30,000 motors a year need a hood where the encoder lead leaves the rear cover, and it must keep any pull or twist on the lead away from the wires. Use the hood's underside and front edge as datums. The lead is 6 mm thick, leaves at the front 4.6 mm above the underside, and leans outward by 36° to clear another hood ahead. A copper ring crimped on it, hexagonal, 7.6 mm across flats and 3.5 mm long, starts 5.5 mm in along the cable. A rubber seat 16.4 x 20.8 mm lies underneath, with a bush round the cable up to 3.2 mm from the front. Elastic sealant bonds it to hood and cover, which holds the hood's front down. The ring's rear end dips through the seat into a window in the cover, which starts 1.9 mm from the front and is 7.7 mm wide; a slanted step there stops the ring if the lead is pushed. Behind the step a slot 5 mm wide runs on to 13.2 mm for the wires. The cover offers a recess 4.2 mm wide at 17.5, its floor 2.6 mm below the hood's underside, with two holes for 2.2 x 13 tapping screws 5.2 mm either side of centre. Height may reach 14 mm. The site is oily and hosed down.

The lead's ring gives something to hold, so the hood only has to grip a hexagon. I mould it in PBT-GF30 V0 with 1.3 mm walls, 20 mm long, 15.6 mm wide and 9.2 mm high. The wall thins to 1 mm in front of the screws' heads, and to 0.8 mm over the cable's mouth.

Two ribs stand astride the cable. A step in the first stops the ring when the lead is pulled, and their cheeks lie 0.05 mm off its flats, which stops a twist. The ring's pocket is open toward the underside and runs out through the rear rib, so the hood goes straight down over the leaning cable.

Behind the ribs a cross wall at 13.2 mm separates the wires from the screws. A foot 4 mm wide and 2.6 mm high drops into the cover's recess. It locates the hood and takes the screws' force, so the rubber isn't crushed. The rear corners are cut down to 2.4 mm for the heads, which leaves the screws 8 mm of bite.

The part in CadQuery (millimetres):

```python
"""Encoder outlet. It lies on its side: x = 0 is the underside, with the height along +x, and z = 0 is the front edge."""

import math
import cadquery as cq

MOULD_DRAFT = 0.6
M2_CLEAR = 2.4
OUTLET_L, OUTLET_W, OUTLET_WALL, OUTLET_DRAFT, OUTLET_EDGE = 20, 15.6, 1.3, 1.5, 0.4
OUTLET_SCREW_Z, OUTLET_SCREW_Y = 17.5, (-5.2, 5.2)  # from the outlet's front
OUTLET_RECESS_Z, OUTLET_RIB_W = 14.2, 5.6
FOOT_W = 4
FOOT_H = 2.6
WINDOW_END_Z = 13.2
CRIMP_L = 3.5
CRIMP_PROUD = 0.8
CRIMP_CORNER = 1.2
CRIMP_PLAY = 0.05
SIGNAL = dict(high=9.2, bevel=0.7, slope_z=11.2, tail=4.2, floor=2.4, cable=6, cable_x=4.6, lean=36,
              crimp=5.5, ribs=((3.2, 6), (7.8, 9.1)))


def rise(run, angle):
    return run * math.tan(math.radians(angle))


def drafted(center, width, length, height, draft, corner=0):
    """A rectangular block along x from its centre; a positive draft narrows it, a negative one widens it."""
    inset = rise(abs(height), draft)
    near = cq.Sketch().rect(width, length)
    far = cq.Sketch().rect(width - 2 * inset, length - 2 * inset)
    if corner:
        near = near.vertices().fillet(corner)
        far = far.vertices().fillet(corner - inset)
    far = far.moved(cq.Location(cq.Vector(0, 0, height)))
    return cq.Workplane("YZ", origin=center).placeSketch(near, far).loft()


def outlet_foot():
    """An outlet's foot, round both screws."""
    span = OUTLET_SCREW_Y[1] - OUTLET_SCREW_Y[0]
    end_w = FOOT_W - 2 * rise(FOOT_H, MOULD_DRAFT)
    return (
        cq.Workplane("YZ", origin=(0, 0, OUTLET_SCREW_Z))
        .slot2D(span + FOOT_W, FOOT_W)
        .workplane(offset=-FOOT_H)
        .slot2D(span + end_w, end_w)
        .loft()
    )


def outlet_block(size, inset):
    """The hood with bevelled shoulders and a sloping tail, less inset all round."""
    high, half = size["high"] - inset, OUTLET_W / 2 - inset
    slope = math.degrees(math.atan2(size["high"] - size["tail"], OUTLET_L - size["slope_z"]))
    knee = size["slope_z"] - rise(inset, slope / 2)
    bevel = size["bevel"] + rise(high, OUTLET_DRAFT) - 0.5 * inset
    block = (
        cq.Workplane("YZ", origin=(0, 0, OUTLET_L / 2))
        .rect(2 * half, OUTLET_L - 2 * inset)
        .extrude(high, taper=OUTLET_DRAFT)
    )
    tail = (
        cq.Workplane("XZ")
        .polyline([(high, knee), (high, OUTLET_L), (high - rise(OUTLET_L - knee, slope), OUTLET_L)])
        .close()
        .extrude(half, both=True)
    )
    block = block.cut(tail)
    for side in (-1, 1):
        shoulder = (
            cq.Workplane("XY")
            .polyline([(high, side * (half - bevel)), (high, side * half), (high - bevel, side * half)])
            .close()
            .extrude(OUTLET_L)
        )
        block = block.cut(shoulder)
    return block


def outlet_skin(size):
    """The hood, with both rear corners cut down for the screws' heads."""
    skin = outlet_block(size, 0).edges("not <X").fillet(OUTLET_EDGE)
    for side in (-1, 1):
        center = (size["floor"], side * (OUTLET_RIB_W + 12) / 2, OUTLET_RECESS_Z + 6)
        skin = skin.cut(drafted(center, 12, 12, 11, -OUTLET_DRAFT, corner=1.5))
    return skin


def tail_core(height, draft):
    center = (0, 0, WINDOW_END_Z + OUTLET_WALL + 3.8 / 2)
    return drafted(center, OUTLET_RIB_W - 2 * OUTLET_WALL, 3.8, height, draft, corner=0.6)


def crimp_outline(size, play=0):
    """A hexagon with rounded corners and its flats to the sides."""
    radius = (size["cable"] / 2 + CRIMP_PROUD + play) / math.cos(math.radians(30))
    angles = [math.radians(30 + 60 * i) for i in range(6)]
    corners = [(radius * math.cos(a), radius * math.sin(a)) for a in angles]
    return (
        cq.Sketch()
        .polygon(corners + corners[:1])
        .circle(size["cable"] / 2 + CRIMP_CORNER + play, mode="i")
    )


def saddle(size, outline, half, start, length):
    """The room along the cable for that outline, open toward the base."""
    deep = size["high"]
    foot = half + rise(deep, OUTLET_DRAFT / 2)
    profile = outline.polygon([(-half, 0), (half, 0), (foot, deep), (-foot, deep), (-half, 0)]).clean()
    return cq.Workplane(cable_plane(size)).workplane(offset=start).placeSketch(profile).extrude(length)


def crimp_pocket(size):
    """For a leaning cable it runs out through the rear rib, so that the hood goes on straight; there the cover's window stops the ring."""
    length = size["ribs"][-1][1] - size["ribs"][0][0] if size["lean"] else CRIMP_L + 2 * CRIMP_PLAY
    half = size["cable"] / 2 + CRIMP_PROUD + CRIMP_PLAY
    return saddle(size, crimp_outline(size, CRIMP_PLAY), half, size["crimp"] - CRIMP_PLAY, length)


def outlet_ribs(size):
    """Two ribs astride the cable. The first one's step stops the crimp ring when the cable is pulled, and the cheeks of both hold its flats."""
    radius = size["cable"] / 2 + CRIMP_PLAY
    front, rear = [
        drafted((0, 0, (start + end) / 2), OUTLET_W, end - start, size["high"], -MOULD_DRAFT)
        for start, end in size["ribs"]
    ]
    return front.union(rear).cut(saddle(size, cq.Sketch().circle(radius), radius, -OUTLET_L, 2 * OUTLET_L))


def outlet_room(size):
    """The inside, with the ribs, and a cross wall that seals it off from the screws; the cable's mouth; the core under the tail; the screw holes."""
    radius = size["cable"] / 2
    arch = size["cable_x"] + radius / math.cos(math.radians(size["lean"])) - radius
    wall = drafted(
        (0, 0, WINDOW_END_Z + OUTLET_L / 2), OUTLET_W, OUTLET_L, size["high"], -MOULD_DRAFT
    ).cut(tail_core(size["high"], MOULD_DRAFT))
    above_base = cq.Workplane("YZ").rect(2 * OUTLET_L, 4 * OUTLET_L).extrude(2 * OUTLET_L)
    mouth = (
        cq.Workplane("XY")
        .moveTo(0, -radius - 0.25)
        .lineTo(arch, -radius - 0.1)
        .threePointArc((arch + radius + 0.1, 0), (arch, radius + 0.1))
        .lineTo(0, radius + 0.25)
        .close()
        .extrude(OUTLET_WALL + 0.4)
    )
    room = (
        outlet_block(size, OUTLET_WALL)
        .cut(wall)
        .cut(outlet_ribs(size))
        .union(crimp_pocket(size).intersect(above_base))
        .union(tail_core(-FOOT_H, -MOULD_DRAFT))
        .union(mouth)
    )
    depth = size["floor"] + FOOT_H
    for y in OUTLET_SCREW_Y:
        screw = (
            cq.Workplane("YZ", origin=(size["floor"], y, OUTLET_SCREW_Z))
            .circle(M2_CLEAR / 2 - 0.05)
            .workplane(offset=-depth)
            .circle(M2_CLEAR / 2 - 0.05 + rise(depth, MOULD_DRAFT))
            .loft()
        )
        room = room.union(screw)
    return room


def cable_plane(size):
    """Square to the cable where it leaves the outlet; its normal points inward."""
    lean = math.radians(size["lean"])
    return cq.Plane(origin=(size["cable_x"], 0, 0), xDir=(0, 1, 0), normal=(-math.sin(lean), 0, math.cos(lean)))


size = SIGNAL

result = outlet_skin(size).union(outlet_foot()).cut(outlet_room(size))
```
